The cutter head of a sewer robot tilts on two short steel pins, one in each ear of a fork. Each ear needs a bearing that is sealed on its outer side.

- Ear: 12 thick, bore 19, aluminium.
- Pin: 13.92 in diameter. Its head, 18 across and 1.9 thick, lies inside the same bore at the inner end.
- An arm link passes 0.2 outside the ear, so nothing may stand proud there.
- Load: up to 2 kN radially, while swinging through 90° at 6° per second.
- Grit and water reach the outer end; a 13.5 x 1.5 O-ring is to be used.
- 120 a year.

Slow swinging under 2 kN suits a plain bronze bush. It is turned in one chucking, with the seal's groove in its own bore, so no separate seal carrier is needed.

The pin's head takes the inner 1.9 mm of the ear, which leaves 10 mm for the bush with 0.1 of play at the head. It has no flange, as the link passes too close, and the 19.04 outside holds it by press fit.

The groove lies 1.5 from the outer end, so grit from that side stops before it reaches the main bearing length. The inner end is covered only by the pin's head, 0.5 clear of the ear's bore, so some water can enter there. The groove is 2 wide and 1.25 deep, which squeezes the O-ring by about 14% and leaves 1.27 mm of bronze behind it.

About 7 mm of plain bore remains: 2,000 / (14 × 7) = 20 MPa. The 14 mm bore closes by about 0.03 when pressed in, leaving 0.05 of play.

The part in build123d (millimetres):

```python
"""Tilt bush."""

from build123d import *

GROOVE_W = 2
TILT_BUSH_L = 10


def outline(plane, corners):
    """A sketch through corners (u, v) or (u, v, radius)."""
    points = [c[:2] for c in corners]
    if sum(a[0] * b[1] - b[0] * a[1] for a, b in zip(points, points[1:] + points[:1])) < 0:
        points.reverse()
    with BuildSketch(plane) as sketch:
        Polygon(*points, align=None)
        for u, v, radius in (c for c in corners if len(c) == 3):
            fillet(sketch.vertices().sort_by_distance((u, v, 0))[0], radius)
    return sketch.sketch


def half_section(*corners):
    """Corners (radius, z) of a turned piece."""
    return outline(Plane.XZ, corners)


bore = 14
outside = 19
length = TILT_BUSH_L

r, big = bore / 2, outside / 2 + 0.02
with BuildPart() as part:
    revolve(half_section((r + 0.3, 0), (big, 0), (big, length - 0.8), (big - 0.4, length), (r + 0.3, length), (r, length - 0.5), (r, 1.5 + GROOVE_W),
                         (r + 1.25, 1.5 + GROOVE_W), (r + 1.25, 1.5), (r, 1.5), (r, 0.5)))

result = part.part
```
